- Carries one end of the upper tread of a boarding step.
- Stands against the outside of a 3 mm riser wall. Measure u along that wall from its front corner, and heights from the floor.
- The wall has 9 mm holes at (u 70, 165), (165, 165) and (118, 110); it ends at u = 185.
- The upper tread's underside is at 310 mm. Its two M6 screws are at u = 100 and 170, 18 mm inside the wall's outer face, and are driven from above by one person.
- A lip hangs from the upper tread's front and cut corners, down to 291 mm. Where it crosses the line of the wall, the lip and its bend reach back to u = 81. Keep clear of them.
- The lower tread, top at 186 mm, sticks out past the wall up to u = 48. Keep clear of it.
- 1,200 N in the middle of the tread, half on each end.
- Shoes and wet soles; 60 a year.

The tread needs a ledge and the wall needs a flat face, so one folded plate serves both. It is laser-cut from 3 mm S235 and powder-coated.

- **Ledge:** turned inward at 310 mm, 34 mm deep and about 100 mm long. If the bending tread rests on its inner edge, 600 N x 31 mm / 152 mm³ = 122 MPa, against 235.
- **Threads:** two M6 clinch nuts are pressed in under the ledge, so nobody has to hold a nut there.
- **Plate:** it runs from 95 mm up to the ledge. Three M8 bolts in a triangle hold it, so it can't swing on the wall.
- **Front edge:** it starts at u = 54, 6 mm behind the lower tread, and slopes back to 84 at the top, behind the upper tread's lip. The lower front corner is cut off.

The part in CadQuery (millimetres):

```python
"""Step leg right, drawn in the frame of its bay, which is turned 120 degrees about z on the platform.

z = 0 is the floor. The wall's front corner (u = 0) lies at x 154.5, y -675.5, and u runs from there at 24.5 degrees to +y, toward -x.
"""

import math
import cadquery as cq

CLEAR = {3: 3.4, 4: 4.5, 5: 5.5, 6: 6.6, 8: 9, 10: 11, 12: 13.5}
CLINCH = {4: (5.4, 7.9, 0.9, 2), 5: (6.4, 8.7, 0.9, 2), 6: (8.7, 11, 0.9, 4), 8: (10.5, 12.7, 1.4, 5.5), 10: (14, 17.4, 3, 7.5)}  # clinch nuts: shank, body, and their heights
BAY_TAPER = 24.5
DECKING_T = 5
STEP_T = 3
STEP_Z = (186, 315)
RISER_FRONT, RISER_CHAMFER, RISER_SIDE = (122, -708), 46, 185
STEP_LEG_TOP, STEP_LEG = 84, [(54, STEP_Z[0]), (54, 150), (105, 95), (RISER_SIDE, 95)]


def sin(degrees):
    return math.sin(math.radians(degrees))


def cos(degrees):
    return math.cos(math.radians(degrees))


RISER_CORNER = (RISER_FRONT[0] + RISER_CHAMFER * cos(45), RISER_FRONT[1] + RISER_CHAMFER * sin(45))
STEP_BOLTS = [(70, 165), (165, 165), (118, 110)]
STEP_LEG_NUTS = [(u, 18 + STEP_T) for u in (100, 170)]

top = STEP_Z[1] - DECKING_T
bend = 2 * STEP_T  # outside radius
bend_z = top - bend
# the ledge starts where the leg's slanted edge meets the bend
ledge_u = STEP_LEG_TOP - bend * (STEP_LEG_TOP - STEP_LEG[0][0]) / (top - STEP_LEG[0][1])

# x runs along the wall, y from the leg's outer face toward the ledge's free edge
leg = (
    cq.Workplane("XZ")
    .polyline([(RISER_SIDE, bend_z), (ledge_u, bend_z), *STEP_LEG])
    .close()
    .extrude(-STEP_T)
    .edges("|Y and (not >Z)")
    .fillet(5)
)

ledge = (
    cq.Workplane("YZ", origin=(ledge_u, 0, 0))
    .moveTo(0, bend_z)
    .threePointArc((bend - bend * cos(45), bend_z + bend * sin(45)), (bend, top))
    .lineTo(34, top)
    .lineTo(34, top - STEP_T)
    .lineTo(bend, top - STEP_T)
    .threePointArc((bend - STEP_T * cos(45), bend_z + STEP_T * sin(45)), (STEP_T, bend_z))
    .close()
    .extrude(RISER_SIDE - ledge_u)
    .edges("|Z and >Y")
    .fillet(3)
)

bolt_holes = cq.Workplane("XZ").pushPoints(STEP_BOLTS).circle(CLEAR[8] / 2).extrude(-STEP_T)
nut_holes = (
    cq.Workplane("XY", origin=(0, 0, top))
    .pushPoints(STEP_LEG_NUTS)
    .circle(CLINCH[6][0] / 2)
    .extrude(-STEP_T)
)

result = (
    leg.union(ledge)
    .cut(bolt_holes)
    .cut(nut_holes)
    .rotate((0, 0, 0), (0, 0, 1), 90 + BAY_TAPER)
    .translate((RISER_CORNER[0] + STEP_T * cos(BAY_TAPER), RISER_CORNER[1] + STEP_T * sin(BAY_TAPER), 0))
)
```
